Two of these gears turn in each wall clock as part of a slow display, so 60,000 are needed a year. Each runs at 4.2 rpm on a fixed 3 mm steel pin, between a collar at its back face and a bridge 7.5 mm in front of that face, and meshes over the first 3 mm with a 50-tooth gear 46.875 mm away, in one of the two places also with a 75-tooth gear at 62.5 mm. Teeth are module 1.25 at 20° with 0.35 mm of backlash in the mesh; a small battery drive gives at most 0.6 N mm here, so friction counts, and the face is seen through glass among silver parts.

Both centre distances give the same count: 62.5 = 0.625 × (75 + 25), so 25 teeth and 33.75 mm over the tips. The tooth force is only about 0.6 / 15.6 = 0.04 N, so strength decides nothing and ABS will do, injection moulded and painted silver with the bore masked.

The rim is 3 mm thick and the web 2 mm, with five 4 mm holes for lightness and looks. The hub is 7 mm across and 7.1 mm long. That leaves 0.4 mm of end float under the bridge and guides the gear over a length more than twice the pin's diameter. The bore is 3.25 mm, loose enough to turn freely after moulding scatter. Each tooth is thinned by half of the backlash; the mating gear supplies the other half.

CAD program (CadQuery, mm):

```python
"""Small gear."""

from math import acos, cos, degrees, radians, sin, tan
import cadquery as cq


def polar(r, angle, about=(0, 0)):
    return about[0] + r * cos(radians(angle)), about[1] + r * sin(radians(angle))


DRAFT, BLEND = 0.75, 0.5
PIN_D = 3
PIN_PLAY = 0.25
BRIDGE_BACK = 41
MODULE, PRESSURE_ANGLE, BACKLASH = 1.25, 20, 0.35
GEAR_BACK, GEAR_T, WEB_T, END_FLOAT = 33.5, 3, 2, 0.4
GEAR_HUB_D, GEAR_HUB_H = 7, BRIDGE_BACK - GEAR_BACK - END_FLOAT
SMALL = 25


def lean(height):
    return abs(height) * tan(radians(DRAFT))


def turned(*outline):
    """A round body from its (r, z) outline."""
    return cq.Workplane("XZ").polyline(outline).close().revolve(360, (0, 0, 0), (0, 1, 0))


def post(d, root, tip):
    """A round boss or core, d across at its root, drafted toward its tip."""
    return turned((0, root), (d / 2, root), (d / 2 - lean(tip - root), tip), (0, tip))


def toothed(teeth):
    """A disc outline with involute teeth, the first on +x."""
    pitch = MODULE * teeth / 2
    base, root, tip = pitch * cos(radians(PRESSURE_ANGLE)), pitch - 1.25 * MODULE, pitch + MODULE

    def flank(r, side, turn):
        roll = [tan(acos(base / max(at, base))) - acos(base / max(at, base)) for at in (pitch, r)]
        return polar(r, turn + side * (90 / teeth + degrees(roll[0] - roll[1] - BACKLASH / 4 / pitch)))

    outline = cq.Workplane("XY").moveTo(*flank(root, -1, 0))
    for k in range(teeth):
        turn = 360 * k / teeth
        if k:
            outline = outline.lineTo(*flank(root, -1, turn))
        outline = (
            outline.lineTo(*flank(base, -1, turn))
            .threePointArc(flank(pitch, -1, turn), flank(tip, -1, turn))
            .lineTo(*flank(tip, 1, turn))
            .threePointArc(flank(pitch, 1, turn), flank(base, 1, turn))
            .lineTo(*flank(root, 1, turn))
        )
    return outline.close()


teeth = SMALL
rim_r = 11.8
holes = 5
hole_d = 4
holes_r = 7.8

gear = (
    toothed(teeth)
    .extrude(GEAR_T)
    .cut(post(2 * rim_r, GEAR_T, WEB_T))
    .union(post(GEAR_HUB_D, WEB_T, GEAR_HUB_H))
)
gear = gear.edges("%CIRCLE").filter(lambda edge: abs(edge.Center().z - WEB_T) < 0.01).fillet(BLEND)

bore = cq.Workplane("XY").circle((PIN_D + PIN_PLAY) / 2).extrude(GEAR_HUB_H)
web_holes = cq.Workplane("XY").polarArray(holes_r, 0, 360, holes).circle(hole_d / 2).extrude(GEAR_T)

result = gear.cut(bore).cut(web_holes)
```
